In a pack of ten 18650 cells, this connector joins the ends of two neighbouring cells and takes their voltage to a protection board. At the end of the string it joins the second cell only and leads the pack's full current to the board. Current is 4 A, with 10 A peaks.

Datum: the board's outer face, at the solder pad.
- First cell: centre 12.1 mm from that face, straight above the pad.
- Second cell: centre 32.1 mm from the face and 20 mm to the right, looking onto the cells' ends with the board at the bottom.
- The cells' ends lie 0.6 mm beyond the board's edge. The board is 1.6 mm thick.
- Positive ends are ringed by insulating paper with a 10 mm hole. Nothing may bridge from there to the can.

It will be spot-welded to the cells and soldered to the board. Five a pack, 500 a year.

One flat piece with a bent tab replaces a strip and a wire, and saves a joint at each connection. I cut it by laser from 0.3 mm DC01 steel strip. Steel resists more than copper, which makes spot welding easy, and 5 µm of nickel lets it take solder and keeps off rust.

It is 6 mm wide with round ends, so its end stays inside the 10 mm hole in the insulating paper. From there it crosses the can on top of the paper. The section of 1.8 mm² gives about 2 mΩ over the 28 mm between the cells: 0.03 W at 4 A and 0.2 W at 10 A. At the end of the string the way to the board is about 40 mm, which makes 0.3 W at 10 A.

From the board it runs straight to the first cell and then slants to the second, the shortest way. At the board's edge it bends through 90° on an inside radius of 0.3 mm, one thickness, and reaches 4 mm down, so that the tab lies flat on the pad.

The model, in build123d:

```python
"""Upper strip."""

import math
from build123d import *

CELL_PITCH = 20
CELL_ROWS = (21.8, 41.8)
NICKEL_W, NICKEL_T, NICKEL_TAB = 6, 0.3, 4
GUARD_Z = 9.7
ALONG_X = Plane.YZ  # sketch in y and z; heights run toward +x


def sin(degrees):
    return math.sin(math.radians(degrees))


def cos(degrees):
    return math.cos(math.radians(degrees))


def tan(degrees):
    return math.tan(math.radians(degrees))


def polar(r, angle, about=(0, 0)):
    return about[0] + r * cos(angle), about[1] + r * sin(angle)


def around(r, angles, about=(0, 0)):
    return [polar(r, angle, about) for angle in angles]


def profile(*corners):
    """A sketch through corners (x, y) or (x, y, radius)."""
    points, runs = [Vector(*corner[:2]) for corner in corners], []
    for k, corner in enumerate(corners):
        here, r = points[k], corner[2] if len(corner) > 2 else 0
        back, on = (points[k - 1] - here).normalized(), (points[(k + 1) % len(points)] - here).normalized()
        half = back.get_angle(on) / 2
        runs.append([here + back * (r / tan(half)), here + (back + on).normalized() * (r / sin(half) - r), here + on * (r / tan(half))] if r else [here])
    edges = []
    for run, following in zip(runs, runs[1:] + runs[:1]):
        edges += [Edge.make_three_point_arc(*run)] if len(run) > 1 else []
        edges += [Edge.make_line(run[-1], following[0])] if (run[-1] - following[0]).length > 1e-6 else []
    return Face(Wire(edges))


def oblong(x0, x1, y0, y1, r=0):
    return profile((x0, y0, r), (x1, y0, r), (x1, y1, r), (x0, y1, r))


def sector(r0, r1, a0, a1):
    inner, outer = (around(r, (a0, (a0 + a1) / 2, a1)) for r in (r0, r1))
    return Face(Wire([Edge.make_three_point_arc(*outer), Edge.make_line(outer[2], inner[2]), Edge.make_three_point_arc(*inner), Edge.make_line(inner[0], outer[0])]))


def pad(sketch, z0, z1, on=Plane.XY, mode=Mode.ADD):
    return extrude(on.offset(min(z0, z1)) * sketch, amount=abs(z1 - z0), dir=on.z_dir, mode=mode)


STRIP_CELLS = {kind: [(x, row - GUARD_Z) for x, row in zip(columns, CELL_ROWS)] for kind, columns in (("end", [0]), ("lower", [0, 0]), ("upper", [0, CELL_PITCH]))}
cells = STRIP_CELLS["upper"]

with BuildPart() as strip:
    with BuildSketch():
        with Locations((0, (NICKEL_T + cells[0][1]) / 2)):
            Rectangle(NICKEL_W, cells[0][1] - NICKEL_T)
        with Locations(cells[0]):
            Circle(NICKEL_W / 2)
        for cell in cells[1:]:
            SlotCenterPoint(tuple((a + b) / 2 for a, b in zip(cells[0], cell)), cell, NICKEL_W)
    extrude(amount=NICKEL_T)
    pad(Pos(NICKEL_T, -NICKEL_T) * sector(NICKEL_T, 2 * NICKEL_T, 90, 180), -NICKEL_W / 2, NICKEL_W / 2, ALONG_X)
    pad(oblong(-NICKEL_T, 0, -NICKEL_TAB, -NICKEL_T), -NICKEL_W / 2, NICKEL_W / 2, ALONG_X)

result = strip.part
```
